Please draw the seal under the battery cover on a robot's rear plate. The robot works in dusty sheds and gets wiped down, and the cover comes off every time the encoder battery is changed.

From the centre of the opening: the rear plate has a window 68 wide and 49 high. Four M4 screws stand at ±33.5 across and ±30 up. The cover is flat 2 mm steel, 81 x 73. A circuit board of 64 x 45 hangs on its inside and must pass through the seal with the cover. Grease may get on it, as grease fittings sit on the same plate. 300 machines a year, one each.

Grease rules out natural rubber, so this is NBR, cut flat from 2 mm sheet. The sheet must be soft closed-cell sponge, which gives by a fifth under some 0.05 MPa: solid NBR would push back with thousands of newtons and bow the cover off the seal between its screws. It is squeezed by a fifth, to 1.6 mm, which takes up small waves in the sheet metal without bowing a 2 mm cover between its screws: 0.05 MPa on 12 mm of rim is 0.6 N/mm, and over the 67 mm between two screws that bends half the cover by some 0.03 mm. The whole seal pushes with about 130 N, so the screws are turned in only until the gap is 1.6 mm, and a removable thread locker keeps them there.

The outside follows the cover at 81 x 73 with 3 mm corners, so no edge sticks out to be caught by a cloth. The inside matches the 68 x 49 window, leaving the board 2 mm on every side. The rim is 6.5 mm wide at the sides and 12 above and below, where the screws pass. The 4.5 mm holes keep 3.25 mm of rubber towards the window and at least 4.25 towards the outer edge, so the seal does not tear when it is lifted off.

CAD program (CadQuery, mm):

```python
"""Battery gasket."""

import cadquery as cq

CLEAR = {3: 3.4, 4: 4.5, 5: 5.5, 6: 6.6, 8: 9, 10: 11, 12: 13.5, 16: 17.5}
GASKET_T = 2
BATTERY_SIZE = (81, 73)
BATTERY_HOLES = (67, 60)
BATTERY_WINDOW = (68, 49)

t = GASKET_T
r = 3
radius = 2

window = (
    cq.Workplane("XY")
    .box(*BATTERY_WINDOW, t, centered=(True, True, False))
    .edges("|Z")
    .fillet(radius)
)

result = (
    cq.Workplane("XY")
    .box(*BATTERY_SIZE, t, centered=(True, True, False))
    .edges("|Z")
    .fillet(r)
    .faces(">Z")
    .workplane(origin=(0, 0, t))
    .rarray(*BATTERY_HOLES, 2, 2)
    .hole(CLEAR[4])
    .cut(window)
)
```
